This piece joins a 13 mm gear motor to the bracket of a driven wheel in a pipe robot and supports the tail of the worm between them. From the bracket's face, on the worm's axis: a 10.2 mm recess holds a flanged bearing whose flange ends 0.8 mm inside the face and must be trapped; a 9 × 3 mm tail bearing has its back 4.0 mm behind the face and must slide; the motor tube's flange starts 14.5 mm behind, with four M2 threads on a 21 mm circle. The bracket has three M1.6 clearance holes at 6.4 mm radius, at 45, 180 and 315 degrees round from the dust-cover screw. The gearhead has a 6 mm boss, 2 mm high, and two M1.6 threads on a 10 mm circle, for screws with heads 2.8 mm across and 0.8 mm high. An M1.6 dust-cover screw enters radially 3.3 mm behind the face and reaches 3.2 mm in. Peak loads are 67 N thrust and 90 N sideways on the tail bearing, in damp dust. Eighteen are needed a year.

Alignment of worm and motor governs this piece, so it is turned from 6061-T6 with spigot, bearing seat and boss hole cut in one holding; the lugs and screw holes follow on the mill.

The 10.18 mm spigot stands 0.8 mm proud. It centres the nose in the recess and traps the bearing flange, so thrust toward the motor goes through three M1.6 screws: about 28 N on the one opposite the cover screw, and 20 N on each of the other two. Behind it a 9 mm bore, 5 mm deep from the face, lets the tail bearing slide. The cover screw's hole opens into this bore, so a screw that reaches in more than 3.5 mm would jam the bearing.

The motor's face sits 6.2 mm back, which leaves 0.2 mm between its boss and the bearing. A 1.2 mm web carries the two motor screws, whose heads sink into 3 mm pockets that cut into the seat's edge. A 13.1 mm bore takes the gearhead for 8.3 mm, and two radial M1.6 screws steady it there. Four lugs, 2.5 mm thick, meet the tube.

The model, in CadQuery:

```python
"""Wheel motor nose. Its spigot centres it in the bracket and traps the flange of the worm's front bearing; the tail bearing slides in its bore."""

from math import cos, hypot, radians, sin
import cadquery as cq

EDGE = 0.3  # chamfer on turned ends, and lead-in of bores
CORNER = 1.6  # milled inside corners
M2_CLEAR = 2.2
M16_CLEAR = 1.8
WORM_FLANGE_D = 10.2
TAIL_BALL_D = 9
MOTOR_BOSS_D = 6
MOTOR_SCREWS = 10
HOUSING_D = 16
HOUSING_BORE = 13.1
NOSE_L = 14.5
NOSE_WALL = 6.2
NOSE_SPIGOT, TAIL_SEAT_L, HEAD_ROOM = 0.8, 5, 3  # a wheel motor's nose: its pilot, the tail bearing's seat, and the bores for the heads of the motor's screws
NOSE_SPIGOT_D, NOSE_SCREW_R, NOSE_THREAD = WORM_FLANGE_D - 0.02, 6.4, 3.6
NOSE_SCREWS = [(NOSE_SCREW_R * cos(radians(a)), NOSE_SCREW_R * sin(radians(a))) for a in (45, 180, 315)]
LUG_R, LUG_W, LUG_T, BAND_D = 10.5, 4.4, 2.5, 17.4
LUG_D = 2 * LUG_R + LUG_W
LUGS = [(LUG_R * cos(radians(a)), LUG_R * sin(radians(a))) for a in (45, 135, 225, 315)]
DEEP_STEADY_AT = 7.3
COVER_SCREW_AT = 3.3  # the dust cover's radial screw, from the bracket's face

# The turned piece, as (diameter, z): up the outside, then down through the bores
WHEEL_NOSE = [
    (LUG_D - 0.4, -NOSE_L),
    (LUG_D, 0.2 - NOSE_L),
    (LUG_D, LUG_T - NOSE_L),
    (HOUSING_D, LUG_T - NOSE_L),
    (HOUSING_D, -0.2),
    (HOUSING_D - 0.4, 0),
    (NOSE_SPIGOT_D, 0),
    (NOSE_SPIGOT_D, NOSE_SPIGOT - 0.1),
    (NOSE_SPIGOT_D - 0.2, NOSE_SPIGOT),
    (TAIL_BALL_D + 0.3, NOSE_SPIGOT),
    (TAIL_BALL_D, NOSE_SPIGOT - 0.15),
    (TAIL_BALL_D, -TAIL_SEAT_L),
    (MOTOR_BOSS_D + 0.1, -TAIL_SEAT_L),
    (MOTOR_BOSS_D + 0.1, -NOSE_WALL),
    (HOUSING_BORE, -NOSE_WALL),
    (HOUSING_BORE, EDGE - NOSE_L),
    (HOUSING_BORE + 2 * EDGE, -NOSE_L),
]


def lug_ring():
    """The band with four lugs that joins two pieces of a motor housing."""
    ring = cq.Workplane("XY").circle(BAND_D / 2).extrude(NOSE_L, both=True)
    for angle in (0, 90):
        ring = ring.union(cq.Workplane("XY").slot2D(LUG_D, LUG_W, angle).extrude(NOSE_L, both=True))
    return (
        ring.edges("|Z")
        .filter(lambda e: hypot(e.Center().x, e.Center().y) < BAND_D / 2 + 0.1)
        .fillet(CORNER)
        .rotate((0, 0, 0), (0, 0, 1), 45)
    )


nose = (
    cq.Workplane("XZ")
    .polyline([(d / 2, z) for d, z in WHEEL_NOSE])
    .close()
    .revolve(360, (0, 0, 0), (0, 1, 0))
    .intersect(lug_ring())
)

# Screws along the axis
nose = (
    nose.faces(">Z")
    .workplane(origin=(0, 0, 0))
    .pushPoints([(0, MOTOR_SCREWS / 2), (0, -MOTOR_SCREWS / 2)])
    .cboreHole(M16_CLEAR, HEAD_ROOM, NOSE_SPIGOT + TAIL_SEAT_L)
    .copyWorkplane(cq.Workplane("XY"))
    .pushPoints(LUGS)
    .hole(M2_CLEAR)
    .copyWorkplane(cq.Workplane("XY"))
    .pushPoints(NOSE_SCREWS)
    .hole(1.6, NOSE_THREAD)
)

# Radial screws
steady_holes = cq.Workplane("XZ").center(0, -DEEP_STEADY_AT).circle(0.8).extrude(HOUSING_D, both=True)
cover_hole = cq.Workplane("YZ").center(0, -COVER_SCREW_AT).circle(0.8).extrude(HOUSING_D)

result = nose.cut(steady_holes).cut(cover_hole)
```
